Users press and turn this cap hundreds of times a day: it is the thumb button and volume dial of a hand-held pipette.

It sits on the knob's head, an octagon 17.2 mm across flats and 3 mm high with corners of 2.1 mm radius. The head's top has a 12.6 mm well with a screw at the bottom, which the cap must cover. Under the head the knob slopes in to 12 mm diameter within 1.8 mm. At the bottom of the stroke, the handle's top is 5 mm below the head's underside.

The thumb may push with 50 N. Turning takes about 45 N mm between two fingers. The cap must stay on in use, but a service hand must be able to pull it off without a tool. It is wiped with 70% ethanol and used down to 4 °C.

Plan for 50,000 a year.

A cap that snaps on and pulls off by hand needs a plastic that flexes and stands ethanol, so I mould it in polypropylene.

Outside it is an octagon 19.4 mm across flats. At that width, 45 N mm takes 45 / 19.4 = 2.3 N at each finger. The pocket fits the head's octagon, so the turning goes through the flats and not through the snap.

The skirt hangs 2 mm below the head, which leaves 3 mm to the handle at full press. Inside it, two beads 3 mm wide reach 0.3 mm under opposite flats. A slope below each bead lets the cap go on. The upper side is a ramp of 0.3 mm in 0.8 mm, so a firm pull brings it off again.

The top has a thumb dish 0.6 mm deep, with 1.4 mm left under its middle. There 50 N spread over the 12.6 mm well is 0.4 MPa, and the bending stress is 1.28 × 0.4 × 6.3² / 1.4², or about 10 MPa. Polypropylene stands that.

CAD program (CadQuery, mm):

```python
"""Button cap."""

import math

import cadquery as cq

CAP_Z = 129
CAP_AF = 19.4
CAP_H = 7
CAP_WALL = 1.1
CAP_DISH, DISH_R, BEAD = 0.6, 40, 0.3
HEAD_AF, HEAD_Z, HEAD_H = CAP_AF - 2 * CAP_WALL, CAP_Z + 2, 3
CORNER_ANGLE = 180 / 8


def section(*points):
    """A closed outline in the XZ plane, to revolve or extrude."""
    return cq.Workplane("XZ").polyline(points).close()


def octagon(across, z):
    corner_r = across / 2 / math.cos(math.radians(CORNER_ANGLE))
    plan = (
        cq.Sketch()
        .regularPolygon(corner_r, 8, CORNER_ANGLE)
        .vertices()
        .fillet(across / 2 - 6.5)
        .reset()
    )
    return plan.moved(cq.Location((0, 0, z)))


r, skirt = HEAD_AF / 2, HEAD_Z - CAP_Z
cap = (
    cq.Workplane("XY")
    .placeSketch(octagon(CAP_AF, 0), octagon(CAP_AF - 0.3, CAP_H))
    .loft()
    .faces(">Z").edges().fillet(1.5)
    .faces("<Z").edges().fillet(0.4)
)

# thumb dish
cap = cap.cut(cq.Workplane("XZ", origin=(0, 0, CAP_H - CAP_DISH + DISH_R)).sphere(DISH_R))

cap = cap.cut(
    cq.Workplane("XY").placeSketch(octagon(HEAD_AF + 0.3, 0), octagon(HEAD_AF, skirt)).loft()
)
cap = cap.cut(cq.Workplane("XY").placeSketch(octagon(HEAD_AF, skirt)).extrude(HEAD_H))

# snaps under the knob's head; its ramp lets the cap be pulled off
bead = section(
    (r + 0.3, 0.1), (r + 0.3, skirt), (r, skirt), (r - BEAD, skirt - 0.8), (r - BEAD, skirt - 1)
).extrude(1.5, both=True)
cap = cap.union(bead).union(bead.rotate((0, 0, 0), (0, 0, 1), 180))

result = cap
```
